In a small rover a sealed battery stands on the chassis floor, held down from above by a bar on two threaded rods. Something must keep its foot from sliding.
- Battery foot: 90 × 70 mm, corners of 3 mm radius, mass 1.65 kg.
- Rods: M4, at 53 mm to each side of the battery's middle, on its long axis. Standard nuts run on them.
- The floor is flat aluminium.
- Free room round the battery: 9 mm behind, 30 mm ahead, 39 mm at each side.
- The rover may be laid on its side, so the foot can push with 16 N in any direction.
- The battery is lifted out upward and put back by feel.
- One is needed a year.

A frame round the foot stops sliding both ways, and the rods that are already there can hold it. Nuts clamp it to the floor, so it stays put when the battery comes out.

It is printed in PA12 powder: one piece, no tooling, and an insulator beside the battery. The opening is 91 × 71 mm, 0.5 mm free all round, and its upper edge has a 1 mm chamfer that guides the battery in.

The walls are 2.5 mm thick and 15 mm high. A long wall is a beam held at its ends: 16 N spread over 91 mm gives 182 N mm, about 12 MPa, against roughly 45 for the nylon. The frame takes 3 mm of the 9 mm behind the battery.

At each end an 11 mm round boss surrounds a 4.5 mm rod hole and gives a 7 mm nut its seat.

The part in build123d (millimetres):

```python
"""Battery seat. A frame round the battery's foot, clamped to the floor on the tie rods."""

from build123d import *

SIDES = (-1, 1)  # right, left
CLEAR = {2: 2.4, 3: 3.4, 4: 4.5, 5: 5.5}  # ISO 273 medium
BATTERY = (90, 70, 101)
BATTERY_CORNER = 3
SEAT_PLAY, SEAT_WALL, SEAT_H, SEAT_BOSS = 0.5, 2.5, 15, 11
TIE_X = 53
TIE_HOLES = [(s * TIE_X, 0) for s in SIDES]


def holes(d, points):
    """Round holes of one size."""
    with BuildSketch() as pattern:
        with Locations(*points):
            Circle(d / 2)
    return pattern.sketch


length, width = BATTERY[0] + 2 * SEAT_PLAY, BATTERY[1] + 2 * SEAT_PLAY
with BuildPart() as seat:
    with BuildSketch():
        RectangleRounded(length + 2 * SEAT_WALL, width + 2 * SEAT_WALL, BATTERY_CORNER + SEAT_WALL)
        SlotCenterToCenter(2 * TIE_X, SEAT_BOSS)
        RectangleRounded(length, width, BATTERY_CORNER, mode=Mode.SUBTRACT)
    extrude(amount=SEAT_H)
    chamfer(seat.faces().sort_by(Axis.Z)[-1].inner_wires()[0].edges(), 1)
    extrude(holes(CLEAR[4], TIE_HOLES), SEAT_H, mode=Mode.SUBTRACT)

result = seat.part
```
